Four times in each squat rack, 20,000 a year, a 45 mm square steel tube slides in a 50 mm square one with a 1.5 mm wall, both powder coated, and the 2 mm of play between them has to be taken up at the outer tube's mouth. The outer tube has a 6.5 mm hole in each of two opposite walls, 12.5 mm from its end. The guide goes on by hand over that end, covers the cut edge, stays on when the inner tube is drawn out, and takes up to 900 N sideways from the inner tube, toward a wall without a hole.

Sliding on paint calls for a low-friction plastic that can also snap, so this is an acetal moulding.

A 5 mm lip lies on the tube's end and guides the inner tube in a 45.8 mm bore. That leaves 0.8 mm of play before the coat. The lip's flat is about 40 mm wide, so 900 N gives 900 / (40 × 5) = 4.5 MPa.

A 20 mm skirt fits round the outer tube and passes the side force into it. Two 5.5 mm studs inside the skirt snap into the holes with 0.8 mm of catch. They are ramped toward the skirt's open end, to ride over the tube, and square on the other side, to hold.

Those square faces would be undercuts. The lip is therefore cut away above each stud, and the mould draws straight off them without slides. But each gap leaves about 8 mm of the tube's cut edge bare, so the guide as drawn does not cover it. With the inner tube in place the slot beside it is only about 3 mm wide, too narrow for a finger. With that tube drawn out, the edge lies open just (47 − 45.8) / 2 = 0.6 mm behind the lip's bore, where a finger can touch it. The lip must stay whole, and the skirt's wall be opened instead, from each stud up to the lip's underside, with a slide in the mould on either side to shape the square face. The side force goes to the other walls.

CAD program (FreeCAD, mm):

```python
"""Collar. Pushed over the tube's mouth at z = 0 until two studs snap in; its lip guides the inner tube."""

import math

import FreeCAD as App
import Part
from FreeCAD import Vector

TUBE = 50
INNER_TUBE = 45
WALL = 2
INSIDE_R = 1
THIN_WALL = 1.5  # of the outer tube; leaves 2 of play round the inner one for tolerance, bow, seam and coat
TUBE_R = WALL + INSIDE_R
THIN_R = THIN_WALL + INSIDE_R
SKIN = 2.5
DRAFT = 0.5
LAND = 2.5
STUD_HOLE, STUD_IN = 6.5, 12.5  # the outer tube's holes for the studs: diameter, and distance from its end
STUD, CATCH = 5.5, 0.8
PLAY, SLIP = 0.8, 0.4  # across a sliding tube before its coat, and in a seat that is only pushed together
COLLAR_L, COLLAR_LIP, RIM, RIM_H = 25, 5, 53, 2.5
WINDOW = 8.5  # a gap in the lip above each stud

X, Y, Z = Vector(1, 0, 0), Vector(0, 1, 0), Vector(0, 0, 1)


def rounded_square(size, radius, z):
    c = size / 2 - radius
    corners = [
        Part.makeCircle(radius, Vector(x, y, z), Z, start, start + 90)
        for x, y, start in ((c, c, 0), (-c, c, 90), (-c, -c, 180), (c, -c, 270))
    ]
    edges = []
    for i, corner in enumerate(corners):
        edges.append(Part.makeLine(corners[i - 1].Vertexes[-1].Point, corner.Vertexes[0].Point))
        edges.append(corner)
    return Part.Wire(edges)


def drafted_square(size, radius, z, height, taper):
    """Runs from z by height, up or down; narrows with a positive taper."""
    inset = abs(height) * math.tan(math.radians(taper))
    start = rounded_square(size, radius, z)
    end = rounded_square(size - 2 * inset, radius - inset, z + height)
    return Part.makeLoft([start, end], True, True)


def rectangle(length, width, z):
    x, y = length / 2, width / 2
    return Part.makePolygon(
        [Vector(-x, -y, z), Vector(x, -y, z), Vector(x, y, z), Vector(-x, y, z), Vector(-x, -y, z)]
    )


def snap_stud():
    """Reaches past a tube's wall at x = 0; ramped toward +z, square toward -z."""
    points = [(-STUD, -STUD), (1.5 * CATCH, -STUD), (-CATCH / 2, STUD), (-STUD, STUD), (-STUD, -STUD)]
    profile = Part.makePolygon([Vector(x, -STUD, z) for x, z in points])
    ramp = Part.Face(profile).extrude(Y * (2 * STUD))
    return Part.makeCylinder(STUD / 2, 2 * STUD / 5, Vector(-STUD / 5, 0, 0), X).common(ramp)


def stud_windows():
    """Opens the collar above both studs, so that the mould draws straight off their square faces."""
    return Part.makeLoft(
        [
            rectangle(TUBE + PLAY, STUD_HOLE, -STUD_IN),
            rectangle(TUBE + PLAY + SLIP, WINDOW, COLLAR_LIP),
        ],
        True,
    )


socket = TUBE + SLIP
body = drafted_square(socket + 2 * SKIN, TUBE_R, COLLAR_LIP - COLLAR_L, COLLAR_L - RIM_H, DRAFT)
rim = Part.Face(rounded_square(RIM, TUBE_R + SKIN, 0)).extrude(Z * COLLAR_LIP)
top_edges = [edge for edge in rim.Edges if edge.CenterOfMass.z > COLLAR_LIP - 0.1]
rim = rim.makeFillet(RIM_H / 2, top_edges)
land = Part.Face(rounded_square(socket, THIN_R, -LAND)).extrude(Z * LAND)
skirt = drafted_square(socket, THIN_R, -LAND, -COLLAR_L, -DRAFT)
mouth = drafted_square(INNER_TUBE + PLAY, TUBE_R, 0, COLLAR_LIP, -DRAFT)
collar = body.fuse(rim).cut(land).cut(skirt).cut(mouth).cut(stud_windows())

stud = snap_stud().rotated(Vector(0, 0, 0), Y, 180).translated(Vector(TUBE / 2, 0, -STUD_IN))
for angle in (0, 180):
    collar = collar.fuse(stud.rotated(Vector(0, 0, 0), Z, angle))

result = collar.removeSplitter()
Part.show(result)
```
